This part joins a frameless motor to a strain wave gear inside a robot arm's joint. Datum: the face that meets the gear ring.

Towards the gear:
- The gear ring has a recess 65 across and 1.7 deep. Run-out may be 0.02 at most.
- The rotor's bearing, 15 × 21 × 4, has its front at 1.5. It takes 105 N of thrust either way.
- The wave generator turns from 2.1 on; a recess 26 across in it reaches to 3.1. Inside this recess its hub, 16.6 across, comes back to the bearing at 1.5.
- The gear's flexible cup, 63 across, turns from 1.9 on.

Towards the motor:
- Stator 56 across, from 5.7 to 21.7; windings, 53 across, stand out 3.5 at each end.
- A rotor shoulder, 32 across, begins at 4.7.
- End cover at 27, with a spigot 56.02 × 1.
- Six M3 screws on a 70 circle pass through; three M2 on a 62 circle, each midway between two of the M3, enter 5.9 from behind.

It slides into a 76 bore. 100 a year.

Run-out decides how this is made. Pilot and bearing seat have to be true to each other, so the part is turned from 6061-T6 bar, then drilled and tapped in a jig.

The pilot is 64.99 mm across and 1.5 mm long, a close fit in the gear ring. Made only to H6/h5, the two could have 0.032 mm of play and run out by as much, which misses the 0.02 mm allowed by 0.012 mm. So each pilot is turned to the measured recess of its own ring, at most 0.01 mm under it; that leaves 0.01 mm of run-out between pilot and bearing seat. The 64.99 mm suits a recess of exactly 65 mm, and grows with it. Housing and ring are marked as a pair, and a new ring needs a housing turned to it. The 21 mm bearing seat lies in a boss on a 3 mm front wall. A 1 mm lip stops the bearing towards the gear, and it fits into the wave generator's recess. On the other side a groove 21.7 mm across takes a 0.5 mm spiral ring, so thrust is held both ways. The boss ends 0.7 mm before the rotor's shoulder.

The stator is glued into a 56.05 mm bore against a 1 mm ledge, and its windings stay 0.7 mm off the wall. Outside, 75.6 mm passes the link's bore freely, because the gear ring does the centring. The thick shell between has room for both screw circles.

The model, in build123d:

```python
"""Motor housing L. The datum, the face that meets the gear ring, lies at z = -33.5, and the gear toward +z."""

import math
from dataclasses import dataclass
from functools import cache
from build123d import *

FLIP = Rot(180, 0, 0)
PITCH = {2: 0.4, 2.5: 0.45, 3: 0.5, 4: 0.7, 5: 0.8, 6: 1, 8: 1.25, 10: 1.5, 12: 1.75, 16: 2}  # ISO 261, coarse
CLOSE = {2: 2.2, 3: 3.2}  # ISO 273, fine
LEAD = 0.3  # lead-in chamfer of small bores and spigots
BOND = 0.05
RACE = 0.01
GAP = 0.5
SCREWS = 6
MOTOR_WALL = 3
BELL_PLATE = 2.5
PCB = 1.6
CLAMP_THICK = 2.5
CLAMP_SCREWS = 8
CLAMP_TURN = 22.5
NUT_WALL = 5
HUB_NOSE = 2.4
HUB_SCREWS = 8
GRIP_SHIM = 0.1
SPLINE_PILOT, CASE_PLAY = 1.5, 0.4  # length of the circular spline's two pilots; it and the motor pass the link's bore freely
ROTOR_BEARING = (15, 21, 4)
BEARING_LIP = 1
BEARING_BOSS = (24, 5.5)
BORE_RING, RING_PLAY = (18.4, 21.7, 0.5), 0.05  # spiral ring that fixes the front bearing against the gear's thrust of 105 N: bore, groove, thickness
TUBE_D = 10
TUBE_SEAL = (TUBE_D, 14, 3)  # keeps the gear's grease out of the hollow shaft
SENSOR_GAP = 1.8
MAGNET_THICK = 3.7
CLUTCH_LENGTH = 6.6
BOARD_THREAD = 7
DOWEL_TURN = 15
STACK_TURN = 30


@dataclass(frozen=True)
class JointSize:
    """One frame size of the joint cartridge. Its z = 0 is the running gap, and the output lies toward +z."""

    tag: str
    skin: float  # outside diameter of the links
    band: float  # width of the white band
    ring: float  # width of a black ring
    cap: float  # diameter of the black cap
    bore: float  # seat in the link
    flange: float  # thickness of the output flange
    screw: float  # thread of the radial, clamp and output screws
    length: float  # and their length
    bearing: tuple  # crossed roller bearing: bore, outside, width
    land: float  # outside of the faces that bear on its inner ring
    cup: tuple  # flexspline: outside, height, boss, its thickness, bolt circle
    hub_screw: tuple  # thread, length
    spline: tuple  # circular spline: pilot, width, bolt circle
    bolt: tuple  # stack screws: thread, length
    dowel: tuple  # pins in the circular spline: diameter, length
    pin: tuple  # pins between the flange and the head of a pitch joint: diameter, length
    motor: tuple  # stator outside, stator bore, stack, end winding, rotor bore
    board_circle: float  # the driver board's screws
    inlet: tuple  # its XT30 socket: x and y between the pins, and the way that the mouth faces
    torque: tuple
    spring: float  # sheet of the brake's wave spring; the smallest size has no brake

    # Stations along the axis, from the flange to the board.
    face = property(lambda s: GAP + s.flange)
    out_row = property(lambda s: GAP + s.edge)
    dish = property(lambda s: s.face - s.flange / 2)
    row = property(lambda s: -s.band - s.edge)
    ring_back = property(lambda s: -CLAMP_THICK - s.bearing[2])
    hub_end = property(lambda s: s.ring_back - HUB_NOSE)
    boss = property(lambda s: s.hub_end - GRIP_SHIM)
    cup_floor = property(lambda s: s.boss - s.cup[3])
    cam_front = property(lambda s: s.cup_floor - s.hub_screw[0] - 0.6)
    nose = property(lambda s: s.cam_front - TUBE_SEAL[2] - 0.2)
    split = property(lambda s: s.motor_face + s.spline[1])
    motor_face = property(lambda s: s.boss - s.cup[1])
    spline_back = property(lambda s: s.motor_face - SPLINE_PILOT)
    front_bearing = property(lambda s: s.motor_face - ROTOR_BEARING[2])
    stack = property(lambda s: s.motor_face - MOTOR_WALL - 0.7 - s.motor[3])
    bell = property(lambda s: s.stack - s.motor[2] - s.motor[3] - 1.8)
    rear_bearing = property(lambda s: s.stack - s.motor[2] - 0.6 - ROTOR_BEARING[2])
    back = property(lambda s: s.bell - BELL_PLATE)
    tail = property(lambda s: s.magnets + MAGNET_THICK + CLUTCH_LENGTH * s.brake)
    board = property(lambda s: s.back - s.spacer)
    magnets = property(lambda s: s.board + SENSOR_GAP)
    # Sizes that follow from the others.
    brake = property(lambda s: s.spring > 0)
    spacer = property(lambda s: 10 if s.brake else 6)
    edge = property(lambda s: s.flange / 2)  # from a link's mouth to its radial screws
    rebate = property(lambda s: s.edge + s.ring / 2)  # and to the shoulder behind its black ring
    case = property(lambda s: s.bore - CASE_PLAY)
    pilot = property(lambda s: s.cup[4] - 2 * s.hub_screw[0])
    clamp_circle = property(lambda s: s.bearing[1] + s.screw + 3)
    clamp = property(lambda s: s.clamp_circle + 10)
    depth = property(lambda s: -s.band - s.board + PCB + 0.5)
    head_room = property(lambda s: s.board_circle + 5)
    seal = property(lambda s: s.bearing[1] - 8)
    out_circle = property(lambda s: s.cap - 2 * s.screw - 3)
    well = property(lambda s: s.cap - 4 * s.screw - 6)
    grip = property(lambda s: round(s.length - 1.5 * s.screw, 1))
    lead_circle = property(lambda s: (s.motor[0] + s.motor[1]) / 2)
    clamp_screws = property(lambda s: circle_of(s.clamp_circle, CLAMP_SCREWS, CLAMP_TURN))
    hub_screws = property(lambda s: circle_of(s.cup[4], HUB_SCREWS))
    stack_screws = property(lambda s: circle_of(s.spline[2], SCREWS, STACK_TURN))
    board_screws = property(lambda s: circle_of(s.board_circle, 3))
    nut_holes = property(lambda s: circle_of(s.bearing[0] + NUT_WALL, SCREWS))
    # Dowels help the screws with the torque: two between flange and head, and two between circular spline and bearing housing.
    head_dowels = property(lambda s: circle_of(s.out_circle, 2, DOWEL_TURN))
    pin_depth = property(lambda s: s.pin[1] / 2 + 0.5)
    stack_dowels = property(lambda s: circle_of(s.spline[2], 2, DOWEL_TURN))
    dowel_depth = property(lambda s: s.dowel[1] / 2 + 0.5)


LARGE = JointSize(
    "L", skin=83, band=7, ring=7, cap=64, bore=76, flange=8, screw=3, length=8, bearing=(30, 55, 10), land=37, cup=(63, 17, 34, 3, 22.5), hub_screw=(4, 10),
    spline=(65, 7, 70), bolt=(3, 45), dowel=(3, 10), pin=(4, 10), motor=(56, 39, 16, 3.5, 30), board_circle=62, inlet=(20, -17, 210), torque=(0.8, 60, 105), spring=0.5)


def half_section(*corners):
    """A turned outline on the XZ plane, through corners (diameter, z) or (diameter, z, chamfer)."""
    with BuildSketch(Plane.XZ) as sketch:
        Polygon(*[(c[0] / 2, c[1]) for c in corners], align=None)
        for d, z, size in (c for c in corners if len(c) == 3):
            chamfer(sketch.vertices().sort_by_distance((d / 2, z, 0))[0], size)
    return sketch.sketch


def ring_section(bore, outside, z0, z1):
    return half_section((bore, z0), (outside, z0), (outside, z1), (bore, z1))


def circle_of(diameter, count, turn=0):
    """The points of a bolt circle."""
    return [(diameter / 2 * math.cos(a), diameter / 2 * math.sin(a)) for a in (math.radians(turn + k * 360 / count) for k in range(count))]


def on(frame, points, z=0, turn=Pos()):
    return [frame * Pos(x, y, z) * turn for x, y in points]


@cache
def tapped(d, depth, run_out=2.5):
    """What a blind tapped hole takes away below z = 0: the thread, then some pitches of tap drill."""
    core, floor = d - PITCH[d], -depth - run_out * PITCH[d]
    with BuildPart() as hole:
        revolve(half_section((0, 0), (d, 0), (d, -depth), (core, -depth), (core, floor), (0, floor - 0.3 * core)), Axis.Z)
    return hole.part


@cache
def make_motor_housing(s):
    """Holds the stator, and between a lip and a spiral ring the rotor's fixed bearing. Its pilot is turned to its own circular spline, with 0.01 of play at most, as the gear bears only 0.02 of run-out."""
    pilot, stator, wall = s.spline[0] - RACE, s.motor[0] + BOND, s.motor_face - MOTOR_WALL
    seat, lip, (boss, boss_end) = ROTOR_BEARING[1], s.motor_face + BEARING_LIP, (BEARING_BOSS[0], s.motor_face - BEARING_BOSS[1])
    with BuildPart() as housing:
        revolve(half_section((seat - 2, lip), (boss, lip), (boss, s.motor_face), (pilot, s.motor_face, LEAD), (pilot, s.spline_back), (s.case, s.spline_back, LEAD), (s.case, s.bell, LEAD),
                             (stator, s.bell, LEAD), (stator, s.stack), (s.motor[0] - 2, s.stack), (s.motor[0] - 2, wall), (boss, wall), (boss, boss_end), (seat, boss_end, LEAD),
                             (seat, s.motor_face), (seat - 2, s.motor_face)), Axis.Z)
        revolve(ring_section(0, BORE_RING[1], s.front_bearing - BORE_RING[2] - RING_PLAY, s.front_bearing), Axis.Z, mode=Mode.SUBTRACT)
        with Locations(*s.stack_screws):
            Hole(CLOSE[s.bolt[0]] / 2)
        with Locations(*on(Pos(), s.board_screws, s.bell, FLIP)):
            add(tapped(2, BOARD_THREAD), mode=Mode.SUBTRACT)
    return housing.part


result = make_motor_housing(LARGE)
```
